A pump motor sits in a dry housing, and its shaft drives an impeller in the pool water above. Design the piece that joins motor to housing and carries the seals. Datum: motor face, shaft upward.

- Motor: 56 mm across, 8 mm shaft, centring boss 25 × 2 mm, four M4 threads on a 47 mm circle. It sheds 20 W as heat and reacts with 0.27 N m at most.
- Housing: roof underside at 5.2 mm, 32.3 mm hole, then a recess of 37.4 mm from 7.9 to 13.9 mm, open to the water. A key 3.8 mm wide starts 25 mm from the axis under the roof.
- Seals: O-ring 31.5 × 3.55, fitted from outside; lip seal 8 × 19 × 7.
- A 32 × 45 × 1 shim lies on the housing at 13.9 mm, under a DIN 471 circlip for 32 mm.
- The impeller starts at 30 mm.

Depth is 2.5 m in chlorinated water. 10,000 a year.

The 20 W of heat settles the material: aluminium 6061 leads it from the motor's face into the stream, which plastic would not. Round seats for both seals make it a turned part, then drilled and hard anodised against the pool water.

A flange 58 × 5 mm takes the four motor screws, countersunk to clear the roof by 0.2 mm. All screws stay in the dry space. A 4 mm notch fits the key and takes the torque.

The 31.94 mm spigot squeezes the O-ring to 2.7 mm in its recess. Beyond it, a groove of 30.3 × 1.6 mm takes the circlip, which stops water pressure from pushing the holder inward. The O-ring must pass that groove, so the spigot's end and the groove's unloaded edge both have 18° lead-ins. The lip seal sits from 13.5 mm up, near the water. The holder ends at 21 mm, 9 mm below the impeller.

The part in CadQuery (millimetres):

```python
"""Pump seal holder."""

import math
import cadquery as cq

PUMP_PCD = 47
HOLDER_T = 5
PILOT_D = 25
PILOT_H = 2
PUMP_HOLDER = dict(flange=58, spigot=32, length=21, lead=2.5, ramp=1, seal=19, shoulder=13.5, recess=(37.4, 6), shim=(45, 1), clip=(30.3, 1.6, 1.5), notch=25)
SPIGOT_PLAY, SEAL_BACK, RECESS_Z, NOTCH_D, SINK = 0.06, 12, 7.9, 4, (4.5, 9)  # the O-ring's recess begins RECESS_Z above the motor's face
RING_LEAD, RING_LEAD_R = 18, 0.5  # angle of the O-rings' lead-ins, and the radius of their edges (ISO 3601-2)
EDGE = 0.5


def slope(degrees):
    return math.tan(math.radians(degrees))


def shim_z(holder):
    """Where the shim lies on the housing, above the motor's face."""
    return RECESS_Z + holder["recess"][1]


def clip_z(holder):
    return shim_z(holder) + holder["shim"][1]


sizes = PUMP_HOLDER

flange, spigot, seal, top, (groove, width, _) = sizes["flange"] / 2, (sizes["spigot"] - SPIGOT_PLAY) / 2, sizes["seal"] / 2, sizes["length"], sizes["clip"]
pilot, low = PILOT_D / 2 + 0.02, clip_z(sizes)
outside = [
    (flange, 0),
    (flange, HOLDER_T - EDGE),
    (flange - EDGE, HOLDER_T),
    (spigot, HOLDER_T),
    (spigot, low - sizes["ramp"]),
    (spigot - sizes["ramp"] * slope(RING_LEAD), low),
    (groove / 2, low),
    (groove / 2, low + width),
    (spigot, low + width),
    (spigot, top - sizes["lead"]),
    (spigot - sizes["lead"] * slope(RING_LEAD), top),
]
inside = [
    (seal + 0.3, top),
    (seal, top - 0.8),
    (seal, sizes["shoulder"]),
    (SEAL_BACK / 2, sizes["shoulder"]),
    (SEAL_BACK / 2, PILOT_H + 0.1),
    (pilot, PILOT_H + 0.1),
    (pilot, 0.3),
    (pilot + 0.3, 0),
]
lead_edges = (low - sizes["ramp"], top - sizes["lead"], top)  # heights of the rounded lead-in edges

holder = (
    cq.Workplane("XZ")
    .polyline(outside + inside)
    .close()
    .revolve(360, (0, 0, 0), (0, 1, 0))
    .edges("%CIRCLE")
    .filter(lambda e: e.radius() > seal + 1 and any(abs(e.Center().z - z) < 0.01 for z in lead_edges))
    .fillet(RING_LEAD_R)
)

holder = (
    holder.copyWorkplane(cq.Workplane("XY", origin=(0, 0, HOLDER_T)))
    .polarArray(PUMP_PCD / 2, 45, 360, 4)
    .cskHole(SINK[0], SINK[1], 90)  # ISO 10642 M4
)

notch = (
    cq.Workplane("XY")
    .center(0, sizes["notch"] + 10)
    .slot2D(20 + NOTCH_D, NOTCH_D, 90)
    .extrude(HOLDER_T)
)

result = holder.cut(notch)
```
